If a wafer cassette is lifted unlocked, an upright catch in its left wall must drop 5.7 mm and block thirteen slots; set down, it must leave them free, also on a load port, where it stands 0.8 mm lower. Distances are from the wall's outer face, heights from its underside with the catch up: slots 5 mm high are centred every 10 mm from 32.7, their bottoms are at 6.5 and fall to 5.9 at the track, ribs reach 18 mm, or 12 below height 19, and the catch slides in a 12 mm wide track whose back is at 3.3 and whose floor is 9 high. A 4 mm thick foot, lying from 4.8 to 8.8, pushes up under it at height 25.5 and is held by an M3 screw at 22; an M3 shoulder screw guides it at 160.5. Frames are 1.5 mm thick with 200 mm round corners, and press 4.3 N each if tipped out; 300 a year, cleanroom, no lubricant.

One toothed bar can serve all thirteen slots. It is milled from 6063-T6, tumbled and hard anodised, since it slides dry.

Apart from a taller one at the top, the teeth are 4 mm thick and hide in the 5 mm ribs, 0.3 mm below the ledge above them and 0.7 mm above the slot below. On a load port they reach 0.1 mm into the slots, which leaves 4.9 mm for the 1.5 mm frame. After the 5.7 mm drop each tooth is level with its ledge, covers the whole 1.5 mm frame and leaves at most 1.0 mm above, too little for a frame to pass.

The gaps are 6 mm and the spine behind them 2.5 mm. The bar is 11.6 mm wide, 0.2 mm clear each side. Tooth tips end flush with the ribs, with 30 degree facets so that a round rim does not meet a square corner.

At the bottom a lap takes the foot, whose top bears on a shoulder, so the push does not go through the screw. Below 19 mm the bar is cut back flush with the thinner wall. Its lower end is 14.7 mm high when up and lands on the track's floor after the drop.

The part in CadQuery (millimetres):

```python
"""Comb. Its back is on x = 0, and its heights are those in the open position."""

from math import radians, tan
import cadquery as cq

PLATE_T = 18
WALL_T = 12
DECK_Z = 19
NOSE = PLATE_T - WALL_T
SLOTS = 13
PITCH = 10
FIRST_SLOT = 32.7
SLOT_W = 5
SLOT_ZS = [FIRST_SLOT + i * PITCH for i in range(SLOTS)]
TAP_DRILL = {3: 2.5, 4: 3.3, 5: 4.2}
TAP_RUNOUT = 2.5
TRACK_W = 12
TRACK_X = 3.3
TRACK_Z = 9
COMB_PLAY, COMB_TOP, COMB_R, SPINE_X, TOOTH_FACET, TOOTH_FACET_W = 0.2, 165, 3, 6, 30, 1.2
GAP_BELOW, GAP_ABOVE = 2.8, 3.2  # from a slot's middle; on a load port the comb stands 0.8 lower
COMB_DROP = GAP_ABOVE + SLOT_W / 2
COMB_W, COMB_X, COMB_Z = TRACK_W - 2 * COMB_PLAY, TRACK_X + COMB_PLAY, TRACK_Z + COMB_DROP
SHOE_X = 4.8
SHOE_T = 4
STEM_TOP = 25.5
SHOE_SCREW_Z = 22
COMB_THREAD = 5
GUIDE_Z = 160.5


def tapped_hole(size, depth, x, z):
    """The cutter of a tapped hole that runs along +x from (x, 0, z)."""
    face = cq.Workplane("YZ", origin=(x, 0, z))
    thread = face.circle(size / 2).extrude(depth)
    drill = face.circle(TAP_DRILL[size] / 2).extrude(depth + TAP_RUNOUT, combine=False)
    return thread.union(drill)


def faceted_bar(thick, width, facet, angle, height):
    """A bar with its back on x = 0 and a facet along each edge of its face."""
    half = [(0, width / 2), (thick - facet * tan(radians(angle)), width / 2), (thick, width / 2 - facet)]
    points = [(x, -y) for x, y in half] + half[::-1]
    return cq.Workplane("XY").polyline(points).close().extrude(height)


comb = (
    cq.Workplane("XY", origin=(0, 0, COMB_Z))
    .box(PLATE_T, COMB_W, COMB_TOP - COMB_Z, centered=(False, True, False))
    .edges("|X and <Z")
    .fillet(COMB_R)
    .intersect(faceted_bar(PLATE_T - COMB_X, COMB_W, TOOTH_FACET_W, TOOTH_FACET, COMB_TOP))
)

cuts = (
    cq.Workplane("XZ")
    .rect(SHOE_X + SHOE_T - COMB_X, STEM_TOP, centered=False)  # lap for the shoe, whose stem butts on the shoulder
    .moveTo(WALL_T - COMB_X, 0)  # heel, flush with the rail
    .rect(NOSE, DECK_Z, centered=False)
    .pushPoints([(SPINE_X - COMB_X, z - GAP_BELOW) for z in SLOT_ZS])
    .rect(PLATE_T, GAP_BELOW + GAP_ABOVE, centered=False)
    .extrude(COMB_W, both=True)
)
comb = comb.cut(cuts)

for x, z in ((SHOE_X + SHOE_T - COMB_X, SHOE_SCREW_Z), (0, GUIDE_Z)):
    comb = comb.cut(tapped_hole(3, COMB_THREAD, x, z))

result = comb
```
